- What it does: closes the open side of a small thumbwheel, gives the thumb a second track, and retains the pivot pin.
- Other half, from the joint face (z = 0): a pinion 3.4 mm long with a hexagon socket 8.5 mm across flats, and beyond it a knurled rim 19 mm across. Torque must pass through the socket.
- Pivot pin: 3 mm shank, pushed in by hand from this part's outer side. Its waist, 2.3 mm across, runs from z 0.25 to 3.15, with 45° flanks. The pin must click in, turn freely and push out again with a thumb.
- Bearing ear: its inner face is at least 2.35 mm outside the joint.
- Thumb force up to 20 N; steam at 121 °C.
- No glue or welding. Yearly need: 100,000.

The socket decides the joint: a hexagon sleeve 8.58 mm across flats, pressed in with 0.08 mm of interference. It is 3.2 mm long, so it stops short of the socket's end and the faces close. The rim matches the other half at 19 mm and is 2.2 mm thick, which leaves 0.15 mm to the ear.

The pin's catch fits inside the sleeve. Four fingers, 0.85 mm thick, end in beads 2.4 mm apart, which lie loosely round the 2.3 mm waist. The 3 mm shank has to spread each by 0.3 mm. Longer fingers bend with less strain, so I sink their roots 0.7 mm into the rim, with 1 mm of room around them to bend. The bore tapers toward the beads and leads the pin in.

It is polypropylene for the steam, injection moulded in two plates. The beads lie over the through bore, where the mould's two sides meet, so they are no undercut.

CAD program (CadQuery, mm):

```python
"""Wheel rim."""

import math

import cadquery as cq

waist_len = 2.9
pivot_hole = 3.2
catch_gap = 2.4
catch_room = 1
finger_t = 0.85
finger_sink = 0.7
wheel_d = 19
rim_t, rim_gap, knurls, knurl_depth = 2.2, 3.4, 60, 0.3
sleeve_af, sleeve_fit = 8.5, 0.08
finger_len = (rim_gap + waist_len) / 2 - 0.05
catch_z = finger_len - 0.4
finger_bore = [(pivot_hole / 2, -finger_sink), (pivot_hole / 2 - 0.15, catch_z - 0.45), (catch_gap / 2, catch_z)]  # a taper, then the bead's lead-in


def knurled_rim():
    return (
        cq.Workplane("XY")
        .circle(wheel_d / 2)
        .extrude(-rim_t)
        .polarArray(wheel_d / 2, 180 / knurls, 360, knurls)
        .polygon(4, 2 * knurl_depth)
        .cutBlind(-rim_t)
    )


def pin_collet():
    """Four fingers whose beads snap into the pin's waist"""
    collet = (
        cq.Workplane("XZ")
        .polyline([*finger_bore, (catch_gap / 2, finger_len), (catch_gap / 2 + finger_t + 0.1, finger_len), (pivot_hole / 2 + finger_t, -finger_sink)])
        .close()
        .revolve(360, (0, 0, 0), (0, 1, 0))
    )
    slot = cq.Workplane("XY").box(sleeve_af, catch_room, 2 * rim_gap)
    for turn in (0, 90):
        collet = collet.cut(slot.rotate((0, 0, 0), (0, 0, 1), turn))
    return collet


# A piece of its own, so that the pinion between the rims leaves its mould
rim = knurled_rim()
# Hexagon sleeve, pressed into the pinion, with the pin's catch inside it
sleeve = (
    cq.Workplane("XY")
    .polygon(6, (sleeve_af + sleeve_fit) / math.cos(math.pi / 6))
    .extrude(rim_gap - 0.2)
    .faces(">Z")
    .edges()
    .chamfer(0.3)
)
pocket = (
    cq.Workplane("XY", origin=(0, 0, -finger_sink))
    .circle(pivot_hole / 2 + finger_t + catch_room)
    .extrude(rim_gap + finger_sink)
)
bore = cq.Workplane("XY").circle(pivot_hole / 2).extrude(2 * rim_gap, both=True)
rim = rim.union(sleeve).cut(pocket).cut(bore).union(pin_collet())

result = rim
```
